We need the forearm of a small fighting robot; one shape should serve both arms. It holds the elbow's servo and, lower down, a striking hand. From the elbow axis, the servo's 40 x 20 mm case reaches 10 mm up and 30 mm down; its lugs rest on a plane 8 mm ahead of the arm's middle, with holes 14 mm above and 34 mm below the axis, 5 mm to each side. The lead leaves the case's upper end and is already fitted. The upper end turns within a 20.5 mm radius. The hand fits over a straight bar end 16 mm wide, 109 mm below the axis, whose inner face lies 5.4 mm outboard of the axis; its two M2 screws enter there, 91 and 103 mm down. A blow of 10 N comes sideways, 132 mm below the axis. Two forearms a year.

The servo can be part of the structure. I leave the frame open on the inner side, so that the servo slides in sideways with its lead on, and screw it down through all four lug holes. The case then closes the frame. Without it the outer wall, 3.15 mm thick, would take 10 N x 132 mm alone beside the elbow axis, at about 50 MPa, which is more than ABS bears.

Below the servo the frame runs on as a bar, 7.3 mm thick at its root and 6.4 mm at the end. At the root, 76 mm from the blow, that gives about 5.4 MPa. A small triangular window leaves a diagonal strut between bar and lower lug.

It is milled from ABS, 16 mm thick, which puts the lug seats on the required plane. The M3 threads go right through, so the piece fits the other arm when turned half round. Its upper end stays within 18.4 mm of the axis.

The part in build123d (millimetres):

```python
"""Forearm."""

import math
from build123d import *

CASE_L = 40
CASE_W = 20
CASE_MID = 10
LUG_Z = 26.4
LUG_T = 2.5
LUG_TOP = LUG_Z + LUG_T
LUG_PITCH = (48, 10)
RIB = 16
HORN_FACE, IDLE_FACE = 37.2, -0.4
MID = (HORN_FACE + IDLE_FACE) / 2
PLAY = 0.15
BREAK = 0.5
CORNER, FINE = 2.4, 1.25  # inside radii that the cutters leave
PITCH = {1.6: 0.35, 2: 0.4, 3: 0.5}
ARM_HALF = 13.3
BAR_IN, BAR_OUT, BAR_END = 5.4, 11.8, -109
PADDLE_FLOOR = 2
X, Y, Z = Vector(1, 0, 0), Vector(0, 1, 0), Vector(0, 0, 1)
DOWN = (Align.CENTER, Align.CENTER, Align.MAX)
CUT = Mode.SUBTRACT


def front(y):
    """Sketch plane (x, z) at depth y; it extrudes forward."""
    return Plane.XZ.offset(-y)


def seat(at, out, along, height=MID):
    """A servo's or horn's own frame, with the point `height` up its output axis lying at `at`."""
    return Plane(Vector(at) - out * height, x_dir=along, z_dir=out)


def heads(out, *points):
    """Screw places: the faces that the heads bear on, looking toward the driver."""
    return [Plane(point, z_dir=out) for point in points]


def on(frame, z, points, way=1):
    return heads(frame.z_dir * way, *[frame.from_local_coords((x, y, z)) for x, y in points])


def grid(pitch, x=0):
    return sorted({(x + i * pitch[0] / 2, j * pitch[1] / 2) for i in (-1, 1) for j in (-1, 1)})


def belt(*wheels):
    """The outline that a belt takes, anticlockwise round wheels (x, y, r): r < 0 bends inward, r = 0 is a sharp corner."""
    pairs = list(zip(wheels, wheels[1:] + wheels[:1]))
    ways = [math.atan2(b[1] - a[1], b[0] - a[0]) + math.asin((a[2] - b[2]) / math.dist(a[:2], b[:2])) for a, b in pairs]
    edges = []

    def touch(wheel, way):
        return wheel[0] + wheel[2] * math.sin(way), wheel[1] - wheel[2] * math.cos(way)

    for (a, b), come, go in zip(pairs, ways, ways[1:] + ways[:1]):
        edges.append(Edge.make_line(touch(a, come), touch(b, come)))
        if b[2]:
            turn = (go - come) % math.copysign(math.tau, b[2])
            edges.append(Edge.make_three_point_arc(touch(b, come), touch(b, come + turn / 2), touch(b, go)))
    return Face(Wire(edges))


def rim(part, way):
    """The edges of the outermost flat faces that look this way."""
    axis = Axis((0, 0, 0), way)
    return ShapeList(e for f in part.faces().filter_by(axis).group_by(axis)[-1] for e in f.edges())


def break_edges(part, *ways):
    for way in ways:
        chamfer(rim(part, way), BREAK)


def bore(places, d, depth, under=0):
    with Locations(*[p.offset(-under).location for p in places]):
        Cylinder(d / 2, depth, align=DOWN, mode=CUT)


def drilled(places, d, depth, under=0):
    """Blind holes that end in the drill's point."""
    bore(places, d, depth, under)
    with Locations(*[p.offset(-under - depth).location for p in places]):
        Cone(0, d / 2, 0.3 * d, align=DOWN, mode=CUT)


def tapped(places, d, depth, under=0, blind=False):
    """Threads that begin `under` below the heads; a blind one has its drilled end and point."""
    bore(places, d, depth, under)
    if blind:
        drilled(places, d - PITCH[d], 3 * PITCH[d], under + depth)


NEAR, FAR = grid(LUG_PITCH, CASE_MID)[:2], grid(LUG_PITCH, CASE_MID)[2:]


def over_lugs(servo, holes=NEAR + FAR):
    return on(servo, LUG_TOP, holes)


O = (0, 0, 0)
ELBOW_SERVO = seat(O, -Y, -Z)
PADDLE_SCREWS = heads(-X, *[(BAR_IN - PADDLE_FLOOR, 0, z) for z in (-91, -103)])

near, far, wall = CASE_L / 2 - CASE_MID + PLAY, -CASE_L / 2 - CASE_MID - PLAY, CASE_W / 2 + PLAY
with BuildPart() as arm:
    with BuildSketch(front(RIB / 2)):
        add(belt((BAR_OUT, BAR_END, 0), (ARM_HALF - 20, -20, 20), (ARM_HALF - 7, 9.5, 7), (-5.3, 13.3, 4), (-9.3, near, 0),
                 (wall - CORNER, near - CORNER, -CORNER), (wall - CORNER, far + CORNER, -CORNER), (-10, far, 0), (-8, -38.2, 2),
                 (BAR_IN - 6, -56, -6), (BAR_IN, BAR_END, 0)))
        add(belt((-3, -38.8, FINE), (3.8, -45.4, FINE), (3.8, -38.8, FINE)), mode=CUT)
    extrude(amount=RIB)
    break_edges(arm, Y, -Y)
    tapped(over_lugs(ELBOW_SERVO), 3, RIB, LUG_T)
    tapped(PADDLE_SCREWS, 2, BAR_OUT - BAR_IN + 1, PADDLE_FLOOR)

result = arm.part
```
